Please design the junction between a turning shaft and the tool changer below it. Datum: its underside and the axis; -y is the front.

The shaft's foot sits 10.5 mm up, with a 16 mm nose 3 mm long, M5 threads at radius 14.5 (35, 95, 155, 215, 325°), 5 mm dowels at radius 16 (65, 125, 185°) and three air holes at radius 15.5 (290, 0, 250°). Round it stands a fixed ring, 64 mm across, also down to 10.5 mm; only the 40 mm bearing's inner ring may be touched.

The air leaves by M5 fittings to the right, front right and front left. The changer hangs below on M5 screws at (±13, ±41) with 5 mm dowels at (29, -29) and (-29, 29). A cover needs M4 threads on the left, 40 apart and 6.5 mm up. Accessories need M4 at x = ±26, 19 mm below the underside, on a face 55.5 mm in front.

Loads: 2,500 N, 120 N m of torque, 47 N m of tilt, 8 bar. Make 40 a year.

Air has to turn from the shaft's foot out to three sides within a thin plate. The block is 13 mm thick and 101 wide, with its corners cut at 45°, so each fitting gets a flat face square to its drilling. The drillings run 5.5 mm above the underside. The two from the front corners are about 47 mm long. Small O-rings in 0.8 mm counterbores seal the joint to the shaft.

The top is recessed to 65 mm round the standing ring, and its floor lies 1 mm below that ring. A 43 mm pad rises from it to carry the shaft and touches only the bearing's inner ring.

Five M5 screws from below, at 5 kN each, keep the joint closed up to about 25,000 N × (0.04 m / 8 − 0.0025 m) = 62 N m of tilt the worst way, as their pull is centred 2.5 mm off the axis. The 2,500 N pull is 500 N on each, and lowers that limit to about 22,500 N × 0.005 m − 25,000 N × 0.0025 m = 50 N m, just over the 47 N m. The pressed dowels take the torque: they stand to one side of the axis, so the outer two take about 4 kN each.

An apron 62 mm wide and 5 thick hangs 25 mm down in front for the accessories. It is all milled in one piece from 6061.

The model, in build123d:

```python
"""Block."""

import math
from typing import NamedTuple
from build123d import *

LEAD = 0.5  # lead-in of seats and spigots
DOWEL_PRESS = 0.02
SLIP = 0.03  # play of a dowel in the piece that comes off
DOWEL_D = 5
DOWEL_L = 20
PITCH = {2: 0.4, 2.5: 0.45, 3: 0.5, 4: 0.7, 5: 0.8, 6: 1, 16: 1, 40: 1}
POINT = math.tan(math.radians(31)) / 2  # a 118 degree drill point, per diameter
REAM_RUNOUT = 1  # the drill goes so much deeper than the reamer


class Bore(NamedTuple):
    """A hole as a drawing calls it out."""

    d: float
    depth: float  # of the drill's full diameter
    thread: float = 0  # tapped so deep
    reamed: bool = False
    flat: bool = False  # flat floor
    sink: float = 0  # diameter of a 90 degree countersink
    seat: tuple = ()  # counterbore: diameter, depth

    @property
    def drill(self):
        if self.reamed:
            return round(self.d) - (0.2 if self.d < 13 else 0.25)
        return round(self.d - (PITCH[self.d] if self.thread else 0), 2)


def polar(r, angle):
    return r * math.cos(math.radians(angle)), r * math.sin(math.radians(angle))


def circle(r, *angles):
    return [polar(r, a) for a in angles]


FIXED_ADAPTER_T = 4
BLOCK_T = 13
SHAFT_D = 40
SHAFT_SINK = 2.5  # shaft and neck stand so deep in the block
NOSE_D = 16
RACE_SHOULDER_D = SHAFT_D + 3
SHAFT_SCREWS = circle(14.5, 35, 95, 155, 215, 325)
SHAFT_DOWELS = circle(16, 65, 125, 185)  # these three bear the changer's static torque without the screws' friction
AIR_D = 2.5
STATION_R, STATION_SWING = 15.5, 25
STATIONS = (315 - STATION_SWING, 0, 225 + STATION_SWING)  # where each channel runs down the shaft
NECK_D = 64
FACE_SEAL_DEPTH = 0.8
FACE_SEAL_SEAT = (5, FACE_SEAL_DEPTH)  # in joints that stay screwed up
PORT = Bore(5, 7, thread=4.7, sink=5.4)  # M5 air port
BLOCK_HALF = 50.5
APRON_Y, APRON_HALF, APRON_DROP = 55.5, 31, 25
APRON_T = APRON_Y - BLOCK_HALF
BLOCK_CORNER = APRON_Y + APRON_HALF - BLOCK_HALF  # where the 45 degree faces meet the sides
BLOCK_OUTLINE = [(-APRON_HALF, -APRON_Y), (APRON_HALF, -APRON_Y), (BLOCK_HALF, -BLOCK_CORNER), (BLOCK_HALF, BLOCK_CORNER),
                 (BLOCK_CORNER, BLOCK_HALF), (-BLOCK_CORNER, BLOCK_HALF), (-BLOCK_HALF, BLOCK_CORNER), (-BLOCK_HALF, -BLOCK_CORNER)]
APRON_HOLE_X, APRON_HOLE_Z = 26, 6 - APRON_DROP
APRON_THREAD = Bore(4, APRON_T + 2.7, thread=APRON_T + 1.5, sink=4.8)
NECK_ROOM_D, NECK_ROOM_DEPTH = NECK_D + 1, SHAFT_SINK + 1
SHAFT_SEAT_Z = BLOCK_T - SHAFT_SINK
OUTLET_Z = 5.5
CORNER_FACE = (APRON_Y + APRON_HALF) / math.sqrt(2)
STATION_ALONG, STATION_ASIDE = polar(STATION_R, STATION_SWING)
OUTLETS = [(315, CORNER_FACE, -STATION_ASIDE, CORNER_FACE - STATION_ALONG),  # heading, face, sideways, length to the station
           (0, BLOCK_HALF, 0, BLOCK_HALF - STATION_R),
           (225, CORNER_FACE, STATION_ASIDE, CORNER_FACE - STATION_ALONG)]
OUTLET_HOLES = [PORT._replace(depth=length + 0.5) for *_, length in OUTLETS]
BLOCK_AIR_HOLE = Bore(AIR_D, SHAFT_SEAT_Z - OUTLET_Z, seat=FACE_SEAL_SEAT)
BLOCK_SCREW_SEAT = 5.3
BLOCK_SCREW_HOLE = Bore(5.5, SHAFT_SEAT_Z + 0.5, seat=(9, BLOCK_SCREW_SEAT))
BLOCK_SHAFT_DOWEL_HOLE = Bore(DOWEL_D - DOWEL_PRESS, SHAFT_SEAT_Z + 0.5, reamed=True, sink=5.6)
BLOCK_THREAD = Bore(5, BLOCK_T + 2.9, thread=BLOCK_T + 1.7, sink=5.4)
SIDE_SCREW_Y, SIDE_SCREW_DROP = 20, BLOCK_T / 2
SIDE_THREAD = Bore(4, 10.5, thread=8.2, sink=4.4)
HALF_SCREWS = [(x, y) for x in (-13, 13) for y in (-41, 41)]
HALF_DOWELS = [(29, -29), (-29, 29)]
DOWEL_IN = (DOWEL_L - FIXED_ADAPTER_T) / 2
DOWEL_HOLE = Bore(DOWEL_D - DOWEL_PRESS, DOWEL_IN + 0.5, reamed=True, sink=5.6)
BLOCK_DOWEL_HOLE = DOWEL_HOLE._replace(d=DOWEL_D + SLIP)


def corners(points):
    """A turned outline (diameter, z) with its chamfers drawn in; a third number chamfers that square corner."""
    out = []
    for k, (d, z, *c) in enumerate(points):
        if not c:
            out.append((d, z))
            continue
        for near in (points[k - 1], points[(k + 1) % len(points)]):
            run = math.hypot((near[0] - d) / 2, near[1] - z)
            out.append((d + (near[0] - d) * c[0] / run, z + (near[1] - z) * c[0] / run))
    return out


def section(*points):
    """The half section of a turned piece, from its corners (diameter, z[, chamfer])."""
    with BuildSketch(Plane.XZ) as sketch:
        with BuildLine():
            Polyline(*[(d / 2, z) for d, z in corners(points)], close=True)
        make_face()
    return sketch.sketch


def holes(bore, places):
    """Cuts a bore at each place, against the place's z."""
    top = bore.seat[1] if bore.seat else 0
    wall = [(bore.seat[0], 0), (bore.seat[0], -top), (bore.d, -top)] if bore.seat else [(bore.sink, 0), (bore.d, (bore.d - bore.sink) / 2)] if bore.sink else [(bore.d, 0)]
    end = bore.depth + REAM_RUNOUT * bore.reamed
    if bore.drill != bore.d:
        wall += [(d, -(bore.thread or bore.depth)) for d in (bore.d, bore.drill)]
    wall += [(bore.drill, -end), (0, -end - (0 if bore.flat else POINT * bore.drill))]
    tool = Solid.revolve(section((0, 0), *wall).face(), 360, Axis.Z)
    with Locations(*places):
        add(tool, mode=Mode.SUBTRACT)


def upward(points, z):
    """Places on a face that looks up."""
    return [Pos(x, y, z) for x, y in points]


def downward(points, z):
    """Places on a face that looks down."""
    return [Pos(x, y, z) * Rot(180, 0, 0) for x, y in points]


def outward(angle, r, z, aside=0):
    """A place on a face that looks away from the axis; its x is level and its y points up."""
    return Rot(0, 0, angle) * Plane((r, aside, z), (0, 1, 0), (1, 0, 0)).location


with BuildPart() as block:
    with BuildSketch():
        Polygon(*BLOCK_OUTLINE, align=None)
    extrude(amount=BLOCK_T)
    with BuildSketch():
        with Locations((0, APRON_T / 2 - APRON_Y)):
            Rectangle(2 * APRON_HALF, APRON_T)
    extrude(amount=-APRON_DROP)
    floor = BLOCK_T - NECK_ROOM_DEPTH
    revolve(section((0, 0), (NOSE_D + 2 * LEAD, 0), (NOSE_D, LEAD), (NOSE_D, SHAFT_SEAT_Z - LEAD), (NOSE_D + 2 * LEAD, SHAFT_SEAT_Z), (RACE_SHOULDER_D, SHAFT_SEAT_Z),
                    (RACE_SHOULDER_D, floor), (NECK_ROOM_D, floor), (NECK_ROOM_D, BLOCK_T), (0, BLOCK_T)), Axis.Z, mode=Mode.SUBTRACT)
    holes(BLOCK_SCREW_HOLE, downward(SHAFT_SCREWS, 0))
    holes(BLOCK_SHAFT_DOWEL_HOLE, upward(SHAFT_DOWELS, SHAFT_SEAT_Z))
    holes(BLOCK_AIR_HOLE, upward(circle(STATION_R, *STATIONS), SHAFT_SEAT_Z))
    for (way, face, aside, _), bore in zip(OUTLETS, OUTLET_HOLES):
        holes(bore, [outward(way, face, OUTLET_Z, aside)])
    holes(BLOCK_THREAD, downward(HALF_SCREWS, 0))
    holes(BLOCK_DOWEL_HOLE, downward(HALF_DOWELS, 0))
    holes(APRON_THREAD, [outward(-90, APRON_Y, APRON_HOLE_Z, x) for x in (-APRON_HOLE_X, APRON_HOLE_X)])
    holes(SIDE_THREAD, [outward(180, BLOCK_HALF, BLOCK_T - SIDE_SCREW_DROP, y) for y in (-SIDE_SCREW_Y, SIDE_SCREW_Y)])

result = block.part
```
